One transformer must deliver 120 V at 2.08 A or, reconnected at its terminals, 240 V at 1.04 A. This is its output winding.

It is wound over insulation 79.0 x 49.5 mm with 10.7 mm corners, in a space 44.8 mm high between flanges. On the long sides it may build 5.7 mm. The input winding has 1,110 turns on 600 V; allow about 9.6 V for the drop at full load on the 120 V connection. Output should be within 5%. Keep at least 2.1 mm clear of each flange for the surface path to the input winding. All leads leave at one short end, in 2 mm sleeves, at 17 and 6.75 mm either side of the centre line. Volume is 20,000 a year.

Two equal halves, one over the other and wound the same way round, give both voltages: in parallel for 120 V, in series for 240 V. Each has 236 turns, so 600 x 236 / 1,110 = 127.6 V idle and about 118 V loaded.

Margins of 2.5 mm leave 39.8 mm of height. Enamelled copper of 0.6 mm, 0.65 over its enamel, lies 59 to a layer, so each half is exactly four full layers. With film over each four and 10% for bowing, the two halves build 5.3 mm. Each carries 1.04 A at 1.04 / 0.283 = 3.7 A/mm².

The short ends get 2 mm more build for the leads. Four round beds, 2 mm across, hold them: one at the inside, two between the halves and one at the outside, each at its own place across the end.

The part in CadQuery (millimetres):

```python
"""Secondary winding."""

import cadquery as cq

UNIT = 25.4 * 5 / 8
STACK = 57
BOBBIN_H = 47.2
BOBBIN_WALL = 1.1
CHEEK_T = 1.2
STACK_PLAY, TONGUE_PLAY = 0.7, 0.4
LEAD_Y = 17
LEAD_SLOT = 3.4
PRIMARY_OD = 0.44
PRIMARY_LAYERS = 16
SECONDARY_OD = 0.65
SECONDARY_LAYERS = 4
HALVES = 2  # of the secondary, in parallel for 120 V and in series for 240 V
FILM_T, TAPE_T = 0.025, 0.3
PACK, NEST = 4, 0.9  # polyester film covers each pack of layers, in which they bed in each other's grooves
SECONDARY_MARGIN = 2.5
BOW, LEAD_BULGE = 1.1, 2
PACK_WIRES = 1 + (PACK - 1) * NEST
PRIMARY_SIDE = BOW * PRIMARY_LAYERS / PACK * (PACK_WIRES * PRIMARY_OD + FILM_T)
SECONDARY_SIDE = BOW * HALVES * SECONDARY_LAYERS / PACK * (PACK_WIRES * SECONDARY_OD + FILM_T)


def grown(outline, end, side):
    length, width, radius = outline
    return length + 2 * end, width + 2 * side, radius + end


BORE = (STACK + STACK_PLAY, 2 * UNIT + TONGUE_PLAY)
TUBE = grown((*BORE, 0), BOBBIN_WALL, BOBBIN_WALL)
PRIMARY = grown(TUBE, PRIMARY_SIDE + LEAD_BULGE, PRIMARY_SIDE)
BARRIER = grown(PRIMARY, TAPE_T, TAPE_T)
SECONDARY = grown(BARRIER, SECONDARY_SIDE + LEAD_BULGE, SECONDARY_SIDE)
WINDING_H = BOBBIN_H - 2 * CHEEK_T
BAYS = 4
PITCH = 13.5
BAY_YS = [(bay - (BAYS - 1) / 2) * PITCH for bay in range(BAYS)]
LEAD_YS = [-LEAD_Y, *BAY_YS[1:-1], LEAD_Y]
LEAD_L = 50
SLEEVE_D = LEAD_BULGE
ANCHOR_DOWN = 1.5
BETWEEN_HALVES = (BARRIER[0] + SECONDARY[0]) / 4
SECONDARY_LEADS = {
    "X1": ((BARRIER[0] + LEAD_SLOT) / 2, LEAD_YS[0], 29),  # start of the inner half, on a pad over the barrier
    "X3": (BETWEEN_HALVES, LEAD_YS[1], 25),  # start of the outer half
    "X2": (BETWEEN_HALVES, LEAD_YS[2], 25),  # finish of the inner half
    "X4": (SECONDARY[0] / 2 - LEAD_BULGE, LEAD_YS[3], 26)}  # finish of the outer half, under the wrap


def coil_layer(inside, outside, margin=0):
    def block(length, width, radius):
        return (
            cq.Workplane("XY", origin=(0, 0, margin))
            .rect(length, width)
            .extrude(WINDING_H - 2 * margin)
            .edges("|Z")
            .fillet(radius)
        )

    return block(*outside).cut(block(*inside))


def lead_beds(leads, top=WINDING_H):
    """The room that the sleeved leads take from their splices up to the flange; turns and tape are wound tight over them."""
    beds = cq.Workplane("XY", origin=(0, 0, top))
    for x, y, free in leads.values():
        beds = beds.moveTo(x, y).circle(SLEEVE_D / 2).extrude(free - LEAD_L - ANCHOR_DOWN)
    return beds


result = coil_layer(BARRIER, SECONDARY, SECONDARY_MARGIN).cut(lead_beds(SECONDARY_LEADS))
```
